A control cabinet sits on the front of our cart, right over the steering drive. Its floor ties the walls together and bolts the lot to the frame.

Datum: x from the cabinet's rear outer face, y from the centre line, z from the frame's top. Two frame rails, 40 wide, run at y ±353, with M8 threads at x 40, 340 and 520. The walls' inner faces are at x 2, x 588 and y ±373; all are welded to the floor. In both side walls an opening starts at z 40. Its removable cover starts at z 42, and dust shouldn't blow through that seam. The drive's plate, 410 square with 20 mm corners and its centre at x 240, stands 15 high through the floor. Cables come up through grommets for 50 mm holes at x 130, y ±305.

The cabinet weighs about 80 kg, and someone may pull its mast with 200 N, 1.5 m up. 40 a year.

The floor fills the space between the walls: 586 x 746 mm of 3 mm S235, which welds well.

Its two side edges, each 586 mm long, are folded up by 55 mm. These lips lie against the side walls for welding, and they stand 13 mm above the covers' lower edges, so each seam has metal behind it. They also stiffen the floor along its bolts.

A 420 mm square opening with 25 mm corners passes the drive plate with 5 mm to spare on each side. No heavy load stands on the floor's middle: the walls bring it down beside the rails.

Six 9 mm holes match the rails' threads. The mast's pull makes 200 x 1.5 = 300 N m. Sideways, over 706 mm, that is 425 N, or about 140 N a bolt. Lengthways, over the 480 mm between the end pairs, it is 625 N, or about 310 N a bolt, which is still little for M8. The two 50 mm cable holes lie between the opening and the rails.

One blank is laser cut and bent twice, then coated with the welded cabinet.

The part in CadQuery (millimetres):

```python
"""Cabinet floor."""

import cadquery as cq

SIDES = (-1, 1)
CLEAR = {3: 3.4, 4: 4.5, 5: 5.5, 6: 6.6, 8: 9, 10: 11, 12: 13.5}  # screw holes, ISO 273 medium
LENGTH, HALF = 2120, 375
DECK_L = 1530
SKIN = 2
TUBE = 40
FRAME_HALF = HALF - SKIN
RAIL_Y = FRAME_HALF - TUBE / 2
STEER_X = 1770  # the steering axis and the middle of the drive's plate, from the cart's rear end, as is DECK_L
PLATE_W = 410
CAB_L = LENGTH - DECK_L
FLOOR_T, FLOOR_LIP, FLOOR_BOLT_X, FLOOR_GROMMET = 3, 55, (40, 340, 520), (130, 305)


def trough(half, bottom, radius):
    """A block as long as the floor, up to the top of its lips, with its long bottom edges rounded."""
    return (
        cq.Workplane("XY", origin=(SKIN, 0, bottom))
        .box(CAB_L - 2 * SKIN, 2 * half, FLOOR_LIP - bottom, centered=(False, True, False))
        .edges("|X and <Z")
        .fillet(radius)
    )


window = (
    cq.Workplane("XY", origin=(STEER_X - DECK_L, 0, 0))
    .box(PLATE_W + 10, PLATE_W + 10, FLOOR_T, centered=(True, True, False))
    .edges("|Z")
    .fillet(25)
)

floor = (
    trough(FRAME_HALF, 0, 2 * FLOOR_T)
    .cut(trough(FRAME_HALF - FLOOR_T, FLOOR_T, FLOOR_T))
    .cut(window)
    .copyWorkplane(cq.Workplane("XY"))
    .pushPoints([(x, s * RAIL_Y) for x in FLOOR_BOLT_X for s in SIDES])
    .circle(CLEAR[8] / 2)
    .cutBlind(FLOOR_T)
    .copyWorkplane(cq.Workplane("XY"))
    .pushPoints([(FLOOR_GROMMET[0], s * FLOOR_GROMMET[1]) for s in SIDES])
    .circle(50 / 2)
    .cutBlind(FLOOR_T)
)

result = floor
```
